- Keeps falling chips and dropped screws off a slide's screw and rail. It stays still while the table travels round it.
- Datum (mm): centreline x 0, y from the motor face, z from the slide's underside.
- Rests on two shelves at z 77, with M5 threads at x ±11.5, y 12.5 and 232.5.
- Base and end plates: 61 wide, ends at y 0 and 245.
- The table's lower plate passes out sideways, its top at z 70. Its side spacers start at x ±36, and its top plate's underside is at z 82.
- Screw heads inside reach z 75.
- Must slide off endways with the table in place.
- Handled weekly, scratched, wiped down.
- 300 a year.

Weekly handling would scratch any coating through, so the cover is bare 304 stainless, 1 mm thick, laser-cut with two bends.

It is 64 wide outside. That leaves 0.5 over the base on each side and 4 to the moving spacers. The edges hang 6 in all, down to z 72, which overlaps the end plates and stiffens the sheet yet stays 2 above the moving plate. The top at z 78 leaves 4 under the table.

The ends are open and the section is constant, so with four screws out it slides away lengthwise. It is 240 long, 2.5 short of each end face.

The screw slots, 6 x 15, absorb errors between the two shelves. Small 1.5 reliefs end each bend cleanly.

CAD program (CadQuery, mm):

```python
"""Cover. Its origin is the middle of the top's underside, at x 0, y 122.5, z 77 from the brief's datum."""

import cadquery as cq

LENGTH = 245
COVER_L, COVER_W, COVER_T, COVER_DROP, COVER_R = 240, 64, 1, 6, 1.5
COVER_RELIEF = 1.5  # a notch at each end of the bends, beside which the top's corners are cut off
COVER_SCREW_SPAN, COVER_SCREW_Y = 23, 12.5
COVER_SLOT_L, COVER_SLOT_W = 15, 6

bend = COVER_R + COVER_T
base = (0, 0, COVER_T - COVER_DROP)

inside = (
    cq.Workplane("XY", origin=base)
    .box(COVER_W - 2 * COVER_T, COVER_L, COVER_DROP - COVER_T, centered=(True, True, False))
    .edges("|Y and >Z")
    .fillet(COVER_R)
)
slots = (
    cq.Workplane("XY")
    .rarray(COVER_SCREW_SPAN, LENGTH - 2 * COVER_SCREW_Y, 2, 2)
    .slot2D(COVER_SLOT_L, COVER_SLOT_W, 90)
    .extrude(COVER_T)
)
notches = (
    cq.Workplane("XY", origin=(0, 0, COVER_T - bend))
    .rarray(COVER_W - bend, COVER_L, 2, 2)
    .rect(bend, 2 * COVER_RELIEF)
    .extrude(bend)
)
corners = (
    cq.Workplane("XY")
    .rarray(COVER_W - 2 * bend, COVER_L, 2, 2)
    .polygon(4, 2 * COVER_RELIEF)
    .extrude(COVER_T)
)

cover = (
    cq.Workplane("XY", origin=base)
    .box(COVER_W, COVER_L, COVER_DROP, centered=(True, True, False))
    .edges("|Y and >Z")
    .fillet(bend)
    .cut(inside)
    .cut(slots)
    .cut(notches)
    .cut(corners)
)

result = cover
```
